- Houses and cools a motor controller on a drone's arm, in the rotor's downwash. It must shed about 65 W.
- Datum: motor axis on the arm's axis; x outward, z up.
- Arm: 45 mm tube. A sealed floor closes the case at z 28.
- A strap under the tube takes four 2.9 mm screws at x −163 and −112, y ±26.5.
- Board: 102.5 × 36 × 1.6 mm, middle at x −139.75, underside at z 43. Four M3 screws on its centreline, from x −187 at 26 mm pitch. Capacitors hang to z 32.5.
- On top, two rows of six transistors, 11 × 10 mm and 3.7 mm high, at y ±10.5. They need a 1 mm thermal pad (6 W/mK) squeezed to 0.7 mm.
- Three 5.5 mm motor leads leave toward the motor at y 0 and ±8.5, z 39, in grommets for 7 mm holes.
- Room: x −205 to −83, y ±35, z up to 65; blades pass at 75.
- Rain; 240 a year.

The heat comes from the top of the board, so the case's roof is the heat sink. It is milled from one block of 6061: no joint lies between pad and fins, and 240 a year don't pay for a casting die.

The case is hollowed from below. A 7 mm rib runs down the middle of the roof between the two transistor rows, and the board is screwed up against it. That fixes the pad gap at 0.7 mm close to every transistor. Each pad area then passes 0.0007 / (6 × 0.00011) = 1.1 K/W, or about 6 K at 65 / 12 = 5.4 W.

The roof is 4 mm thick. Above it, crossing slots 3.2 mm wide leave pins at one end and fins at the other, open to the air from above and from the sides. A 32 mm block between them stays solid. The screw holes end 1.4 mm below the slots, so they don't leak.

The outer walls are 2.5 mm thick. Four 5 mm ears carry the strap screws outside the sealed room.

The part in build123d (millimetres):

```python
"""ESC case."""

import math
from build123d import *

CLEAR = {2.5: 2.9, 3: 3.4, 4: 4.5, 5: 5.5, 6: 6.6}  # clearance holes
PITCH = {2.5: 0.45, 3: 0.5, 4: 0.7, 5: 0.8, 6: 1, 10: 1}
PCB_T = 1.6
ESC_X, ESC_W, ESC_Z, ESC_WALL, ESC_ROOF, FIN_ROOT, PIN_TOP = (-195, -84.5), 44, (28, 63), 2.5, 49, 53, 60
ESC_EARS, EAR_W, EAR_Y, EAR_TOP = [(x, y) for x in (-163, -112) for y in (-26.5, 26.5)], 14, 31, 33
PIN_FIELD, ESC_BLOCK, FIN_GAP, FIN_PITCH, ROW_PITCH = (-186, -135), (-135, -103), 3.2, 5.4, 6.8
BLOCK_GROOVE = 0.5  # the fins' slots run on over the block this deep
ESC_SCREWS, ESC_THREAD, ESC_BOARD_Z, ESC_RIB = [(-187 + 26 * k, 0) for k in range(4)], 5.5, 43, 7  # the board is screwed to a rib between its two rows of MOSFETs
PHASES = (-8.5, 0, 8.5)
PHASE_D = 7
PHASE_Z = 39
SUB = Mode.SUBTRACT
ADD = Mode.ADD
UP = (0, 0, 1)


def around(size, middle=0):
    return middle - size / 2, middle + size / 2


def block(x, y, z, mode=ADD):
    """A box between the given bounds."""
    with Locations((sum(x) / 2, sum(y) / 2, sum(z) / 2)):
        Box(abs(x[1] - x[0]), abs(y[1] - y[0]), abs(z[1] - z[0]), mode=mode)


def rod(d, at, way, length, mode=ADD):
    """A cylinder that starts at a point."""
    with Locations(Plane(at, z_dir=way)):
        Cylinder(d / 2, length, align=(Align.CENTER, Align.CENTER, Align.MIN), mode=mode)


def holes(d, points, z0, z1):
    for x, y in points:
        rod(d, (x, y, min(z0, z1)), UP, abs(z1 - z0), SUB)


def blind_thread(d, at, way, depth):
    """A tapped hole; its core hole runs three pitches further."""
    rod(d, at, way, depth, SUB)
    rod(d - PITCH[d], at, way, depth + 3 * PITCH[d], SUB)


def outline(points, plane=Plane.XY, radius=0):
    with BuildSketch(plane) as sketch:
        with BuildLine():
            Polyline(*points, close=True)
        make_face()
        if radius:
            fillet(sketch.vertices(), radius)
    return sketch.sketch


def both_sides(half):
    return half + [(-x, y) for x, y in reversed(half)]


FIN_SLOTS = [FIN_PITCH * (k - 2.5) for k in range(6)]
PIN_ROWS = [PIN_FIELD[0] + FIN_GAP / 2 + ROW_PITCH * k for k in range(7)] + [ESC_BLOCK[0] - FIN_GAP / 2, ESC_BLOCK[1] + FIN_GAP / 2]
FIN_RUNS = [(ESC_X[0] - 1, PIN_ROWS[-2]), (PIN_ROWS[-1], ESC_X[1] + 1)]
ESC_BEVEL = (ESC_Z[1] - FIN_ROOT - 1) * math.tan(math.radians(30))
ESC_SECTION = both_sides([(ESC_W / 2, ESC_Z[0]), (ESC_W / 2, FIN_ROOT + 1), (ESC_W / 2 - ESC_BEVEL, ESC_Z[1])])
ESC_MIDDLE, ESC_L = sum(ESC_X) / 2, ESC_X[1] - ESC_X[0]
ESC_SEAT = ESC_BOARD_Z + PCB_T
ESC_BAY = (ESC_W - ESC_RIB) / 2 - ESC_WALL  # width of the room on each side of the rib

with BuildPart() as case:
    extrude(outline(ESC_SECTION, Plane.YZ.offset(ESC_X[0])), ESC_L, dir=(1, 0, 0))
    with BuildSketch(Plane.XY.offset(ESC_Z[0])) as ears:
        with Locations((ESC_MIDDLE, 0)):
            Rectangle(ESC_L, ESC_W)
        with Locations(*[(x, 0) for x, _ in ESC_EARS[::2]]):
            RectangleRounded(EAR_W, 2 * EAR_Y, 4)
        fillet(ears.vertices().filter_by(lambda v: abs(abs(v.Y) - ESC_W / 2) < 1e-4 and ESC_X[0] + 1 < v.X < ESC_X[1] - 1), 3.2)
    extrude(amount=EAR_TOP - ESC_Z[0])
    block(PIN_FIELD, around(ESC_W), (PIN_TOP, ESC_Z[1]), SUB)
    with BuildSketch(Plane.XY.offset(FIN_ROOT)):
        with Locations(*[(x, 0) for x in PIN_ROWS]):
            Rectangle(FIN_GAP, ESC_W + 2)
        for x0, x1 in FIN_RUNS:
            with Locations(*[((x0 + x1) / 2, y) for y in FIN_SLOTS]):
                Rectangle(x1 - x0, FIN_GAP)
    extrude(amount=ESC_Z[1] - FIN_ROOT, mode=SUB)
    with BuildSketch(Plane.XY.offset(ESC_Z[0])):
        with Locations((ESC_MIDDLE, 0)):
            RectangleRounded(ESC_L - 2 * ESC_WALL, ESC_W - 2 * ESC_WALL, 5.2)
    extrude(amount=ESC_SEAT - ESC_Z[0], mode=SUB)
    with BuildSketch(Plane.XY.offset(ESC_SEAT)):
        with Locations(*[(ESC_MIDDLE, s * (ESC_RIB + ESC_BAY) / 2) for s in (1, -1)]):
            RectangleRounded(ESC_L - 2 * ESC_WALL, ESC_BAY, 5.2)
    extrude(amount=ESC_ROOF - ESC_SEAT, mode=SUB)
    for y in FIN_SLOTS:
        block(ESC_BLOCK, around(FIN_GAP, y), (ESC_Z[1] - BLOCK_GROOVE, ESC_Z[1]), SUB)
    holes(CLEAR[3], ESC_EARS, ESC_Z[0], EAR_TOP)
    for x, y in ESC_SCREWS:
        blind_thread(3, (x, y, ESC_SEAT), UP, ESC_THREAD)
    for y in PHASES:
        rod(PHASE_D, (ESC_X[1], y, PHASE_Z), (-1, 0, 0), 5, SUB)

result = case.part
```
